Two lifting actuators in a floor robot each hang from a vertical wall, and this bracket holds the upper end. All sizes are from the wall's face and the actuator's pin. The pin is 6 mm in diameter, lies level and stands 26 mm off the wall. The actuator's eye is 16 mm across and 19.6 mm wide. Its body, 36 mm in diameter, starts 24 mm below the pin and leans up to 10° away from the wall. The wall offers two M5 threads, 14 mm above and 14 mm below the pin's height. The actuator can pull down with 500 N at its peak. The air is damp and carries some detergent. With two in each robot, 2,000 are needed a year.

A plain U does this job, so I bend it from 40 × 3 mm stainless flat bar. The bar's width is the bracket's height, so nothing is cut but the length and the holes.

The ears stand 20 mm apart, which leaves the eye 0.4 mm of play. They reach 20 mm below the pin, so they stay about 3 mm clear of the actuator's body even when it leans. Each ear carries 250 N at 26 mm from the wall, on edge. Its section modulus is 3 × 40² / 6 = 800 mm³, so the bending stress is 8 MPa. The 3 mm is there for stiffness and wear at the pin.

The pin holes are 6.3 mm, drilled after bending so that they line up. The ears run 8 mm past the pin's centre. Two 5.5 mm holes in the back take the wall's screws, whose low heads stay clear of the eye.

CAD program (FreeCAD, mm):

```python
"""Clevis, drawn lying on its back: the wall's face is z = 0, y runs up the wall, and the pin's height is y = 0."""

import FreeCAD as App
import Part
from FreeCAD import Vector

SHEET = 3
CLEVIS_PIN = 26
CLEVIS_BORE = 6.3
CLEVIS_GAP = 20
CLEVIS_HOLES = 28
X, Y, Z = Vector(1, 0, 0), Vector(0, 1, 0), Vector(0, 0, 1)
CLEARANCE = {3: 3.4, 4: 4.5, 5: 5.5, 6: 6.6, 8: 9}


def block(half, length, bottom, top, r):
    """A block centred on x = 0 and y = 0, with its two long bottom edges rounded."""
    box = Part.makeBox(2 * half, length, top - bottom, Vector(-half, -length / 2, bottom))
    edges = [e for e in box.Edges
             if abs(e.CenterOfMass.z - bottom) < 1e-6 and abs(e.CenterOfMass.y) < 1e-6]
    return box.makeFillet(r, edges)


CLEVIS_W = 40
CLEVIS_H = CLEVIS_PIN + 8

half = CLEVIS_GAP / 2

# U-shaped sheet, with bends of inner radius SHEET
outside = block(half + SHEET, CLEVIS_W, 0, CLEVIS_H, 2 * SHEET)
inside = block(half, CLEVIS_W + 2, SHEET, CLEVIS_H + 1, SHEET)
clevis = outside.cut(inside)

# Screw holes in the back, and the pin's bore through both cheeks
holes = [Part.makeCylinder(CLEARANCE[5] / 2, SHEET + 2, Vector(0, s * CLEVIS_HOLES / 2, -1), Z) for s in (-1, 1)]
holes.append(Part.makeCylinder(CLEVIS_BORE / 2, 2 * (half + SHEET + 1), Vector(-half - SHEET - 1, 0, CLEVIS_PIN), X))
clevis = clevis.cut(holes)

result = clevis
Part.show(result)
```
